The switch box stands above the air drive on a bracket: two feet on the drive and this part across them.

Datum: the drive's top face and its shaft's axis, z up.
- **Feet:** upright plates with inner faces at y ±28.7 and tops at z 29. Each has two upright slots, 5.5 mm wide, at x ±16.5. M5 screws come through them from outside, normally at z 19. The slots let the height be set.
- **Box:** flat underside at z 30, with four M6 threads on a 50 mm circle, at 45 degrees to x.
- **Box shaft:** 10 mm, in the middle, with a 16 mm clip that hangs 1.3 mm below the box.
- **Below:** a pointer turns on the drive's shaft, 41 mm across and up to z 19. The shaft itself ends at z 20.

Only the box's weight and knocks load it. The room is hosed down. 3,000 are needed each year.

A flat seat for the box and two upright faces for the feet make a plain U. It is laser cut from 2.28 mm DC01 sheet, bent twice and painted against the hosing.

The legs are 57.4 mm apart outside and fit between the feet. They hang 20 mm, down to z 10, and the space between them leaves the pointer free to turn and easy to see.

M5 would find fewer than three threads in this sheet. The legs therefore have 6.4 mm holes for clinch nuts, and the fitter needs no spanner inside the U.

The strip is 50 mm wide, which leaves 4 mm of steel outside the box's 6.6 mm screw holes. These holes and those for the nuts end about 3.5 mm before the bends, so bending does not pull them out of round.

The middle hole is 20 mm, because the shaft's 16 mm clip turns within the thickness of the sheet.

CAD program (FreeCAD, mm):

```python
"""Bracket bridge."""

import FreeCAD as App
import Part
from FreeCAD import Vector
from math import cos, pi

DOWN = Vector(0, 0, -1)
SIDES = (-1, 1)
CORNERS = [(a, b) for a in SIDES for b in SIDES]
F05 = [(25 * a * cos(pi / 4), 25 * b * cos(pi / 4)) for a, b in CORNERS]  # ISO 5211 F05: four M6 on 50
M6_CLEAR = 6.6
SHEET = 2.28
BEND_R = 2
BRACKET_W = 50
BRACKET_H = 30
BRACKET_Y = 31
CLAMP_X = 16.5
CLAMP_Z = 19
BRIDGE_HOLE = 20
BRIDGE_LEG = 20
CLINCH_D = 6.4
BRIDGE_HOLES = [Part.makeCylinder(M6_CLEAR / 2, SHEET + 1, Vector(x, y, BRACKET_H), DOWN) for x, y in F05]
BRIDGE_HOLES += [Part.makeCylinder(CLINCH_D / 2, SHEET + 1, Vector(a * CLAMP_X, b * (BRACKET_Y - SHEET), CLAMP_Z), Vector(0, -b, 0))
                 for a, b in CORNERS]


def rounded(shape, y, z, radius):
    """Round the two bend edges that run along X at +-y and height z."""
    edges = [e for e in shape.Edges
             if abs(abs(e.CenterOfMass.y) - y) < 1e-3 and abs(e.CenterOfMass.z - z) < 1e-3]
    return shape.makeFillet(radius, edges)


outer, low = BRACKET_Y - SHEET, BRACKET_H - BRIDGE_LEG
half = [(outer - SHEET, BRACKET_H - SHEET), (outer - SHEET, low), (outer, low), (outer, BRACKET_H)]
points = [Vector(-BRACKET_W / 2, y, z) for y, z in half + [(-y, z) for y, z in half[::-1]]]
part = Part.Face(Part.makePolygon(points + points[:1])).extrude(Vector(BRACKET_W, 0, 0))
part = rounded(part, outer - SHEET, BRACKET_H - SHEET, BEND_R)
part = rounded(part, outer, BRACKET_H, BEND_R + SHEET)
part = part.cut(Part.makeCylinder(BRIDGE_HOLE / 2, BRACKET_H))
for hole in BRIDGE_HOLES:
    part = part.cut(hole)

result = part
Part.show(result)
```
